The waist of our grinding robot turns ±170°, and a solid stop must catch it before 172°. You are designing the half that turns.

Measure from the waist axis and the turntable's underside. Two M10 threads, 15 mm deep, open downwards at the front, 145 mm from the axis and 18 mm to each side of the centre line. The fixed half is a post at the back of the base. It is 28 mm wide and stands between 158 and 186 mm from the axis, and its top is 8 mm below the underside.

A reducer housing of 122 mm radius hangs inside. Keep everything, screw heads included, within 40 mm of the underside. The drive can push with 2,450 N m. The place is wet and dusty. Yearly need: 300.

The two half widths decide where the waist stops. A 22 mm finger against the 28 mm post gives 11 + 14 = 25 mm at 158 mm radius, or about 9°. Contact therefore comes at about 171°.

The dog is 18 mm thick, so it overlaps the post's top by 10 mm. The finger reaches 204 mm from the axis, past the post's outer side. At the contact the drive pushes with 2,450 / 0.158 = 15.5 kN. Over the finger's 22 × 18 mm section that is 39 MPa in shear, low for S355.

Behind the finger a head 58 mm wide takes two 11 mm holes. It ends 124 mm from the axis, 2 mm clear of the housing. Two class 12.9 screws at about 50 kN each hold some 15 kN by friction, so at full torque the dog may slip until the screws bear on their holes.

The outline is milled from flat bar with 5.5 mm corners, then painted.

The model, in build123d:

```python
"""Stop dog, drawn upside down: z = 0 lies on the turntable's underside and z points down. The waist axis is at x = y = 0, and the front is toward -x."""

from dataclasses import dataclass
from build123d import *

X, Y, Z = Vector(1, 0, 0), Vector(0, 1, 0), Vector(0, 0, 1)
LOW = (Align.CENTER, Align.CENTER, Align.MIN)
STOCK = 3  # machining allowance
CLEARANCE = {3: 3.4, 4: 4.5, 5: 5.5, 6: 6.6, 8: 9, 10: 11, 12: 13.5}
COUNTERBORE = {5: 9.5, 6: 11, 8: 14, 10: 18, 12: 20}
PITCH = {3: 0.5, 4: 0.7, 5: 0.8, 6: 1, 8: 1.25, 10: 1.5, 12: 1.75}
DOG_OUTLINE, DOG_T = [(-204, -11), (-156, -11), (-153, -29), (-124, -29), (-124, 29), (-153, 29), (-156, 11), (-204, 11)], 18
DOG_SCREWS = [(-145, -18), (-145, 18)]


def facing(point, axis):
    """A place whose z points along axis."""
    return Location(Plane(origin=point, x_dir=Y if abs(axis.X) > 0.999 else X - axis * axis.X, z_dir=axis))


def spot(place, x=0, y=0, z=0):
    return (place * Pos(x, y, z)).position


def way(place):
    return spot(place, z=1) - spot(place)


GROUND = Location()


@dataclass
class Holes:
    """Holes from the given points into the work, against axis. kind: drill, tap, ream or spot. head, sink: a counterbore."""
    name: str
    points: list
    axis: Vector
    d: float
    depth: float
    kind: str = "drill"
    through: float = 0  # the drill breaks out at this depth
    head: float = 0
    sink: float = 0


@dataclass
class Seat:
    """A round seat or bore whose mouth is at centre. cored: cast hollow. inner: the opening in its floor."""
    name: str
    centre: Vector
    axis: Vector
    d: float
    depth: float
    inner: float = 0
    lead: float = 0
    cored: bool = True
    above: float = 0  # stock in front of the mouth
    island: float = 0  # a boss that stays in the middle

    @property
    def through(self):
        return self.inner > self.d - 1


@dataclass
class Flat:
    """A face that is milled across; length lies along the place's x."""
    name: str
    place: Location
    length: float
    width: float
    above: float = STOCK + 1

    @property
    def axis(self):
        return way(self.place)


@dataclass
class Pocket:
    """A pocket with round corners, sunk from the place."""
    name: str
    place: Location
    outline: list
    radius: float
    depth: float

    @property
    def axis(self):
        return way(self.place)


@dataclass
class Slot:
    """A round-ended slot with a lead-in, sunk from the place; length lies along the place's x."""
    name: str
    place: Location
    length: float
    width: float
    depth: float
    lead: float

    @property
    def axis(self):
        return way(self.place)

    def outline(self):
        with BuildSketch(Plane(self.place)) as outline:
            SlotOverall(self.length, self.width)
        return outline.sketch


def clear(name, points, axis, thread, depth, sink=0):
    return Holes(name, points, axis, CLEARANCE[thread], depth, "drill", depth, COUNTERBORE[thread] if sink else 0, sink)


def shape_of(points, radius=0, plane=Plane.XY):
    """A sketch of a polygon with rounded corners."""
    area = sum(a[0] * b[1] - b[0] * a[1] for a, b in zip(points, [*points[1:], points[0]]))
    with BuildSketch(plane) as sketch:
        Polygon(*(points if area > 0 else points[::-1]), align=None)
        if radius:
            fillet(sketch.vertices(), radius)
    return sketch.sketch


def turn(profile, place=GROUND, mode=Mode.ADD):
    """Revolves (radius, z) points about the place's z."""
    plane = Plane(place)
    revolve(shape_of(profile, plane=Plane(plane.origin, x_dir=plane.x_dir, z_dir=-plane.y_dir)), Axis(plane.origin, plane.z_dir), mode=mode)


def rod(d, start, end, place=GROUND, mode=Mode.ADD):
    with Locations(place * Pos(0, 0, min(start, end))):
        Cylinder(d / 2, abs(end - start), align=LOW, mode=mode)


def cutters(f):
    """The solids that a feature takes away."""
    with BuildPart() as cut:
        if isinstance(f, Flat):
            with Locations(f.place):
                Box(f.length, f.width, f.above, align=LOW)
        elif isinstance(f, Pocket):
            extrude(shape_of(f.outline, f.radius, Plane(f.place)), -f.depth)
        elif isinstance(f, Slot):
            extrude(f.outline(), -f.depth)
            extrude(Pos(f.axis * -f.lead) * f.outline(), f.lead, taper=-45)
        elif isinstance(f, Seat):
            r = f.d / 2
            mouth = [(r, -f.lead), (r + f.lead, 0)] if f.lead else [(r, f.above)]
            turn([(f.island / 2, -f.depth), (r, -f.depth), *mouth, (f.island / 2, mouth[-1][1])], facing(f.centre, f.axis))
        else:
            rod(f.d, -f.depth, 0)
            if f.head:
                rod(f.head, -f.sink, 0)
            if f.kind == "tap" and f.through > f.depth:
                rod(tap_drill(f.d), -f.through, 0)
    return [facing(p, f.axis) * cut.part for p in f.points] if isinstance(f, Holes) else [cut.part]


def tap_drill(thread):
    return round(thread - PITCH[thread] + 0.01, 1)


def machine(features):
    """Cuts the faces and seats, and then the holes, from the part that is being built."""
    for holes in (False, True):
        if solids := [solid for f in features if isinstance(f, Holes) == holes for solid in cutters(f)]:
            add(solids, mode=Mode.SUBTRACT)


DOG_CUTS = [clear("dog screws", [Vector(x, y, DOG_T) for x, y in DOG_SCREWS], Z, 10, DOG_T)]
outline = shape_of(DOG_OUTLINE, 5.5)
thickness = DOG_T
cuts = DOG_CUTS

with BuildPart() as piece:
    extrude(outline, thickness)
    machine(cuts)

result = piece.part
```
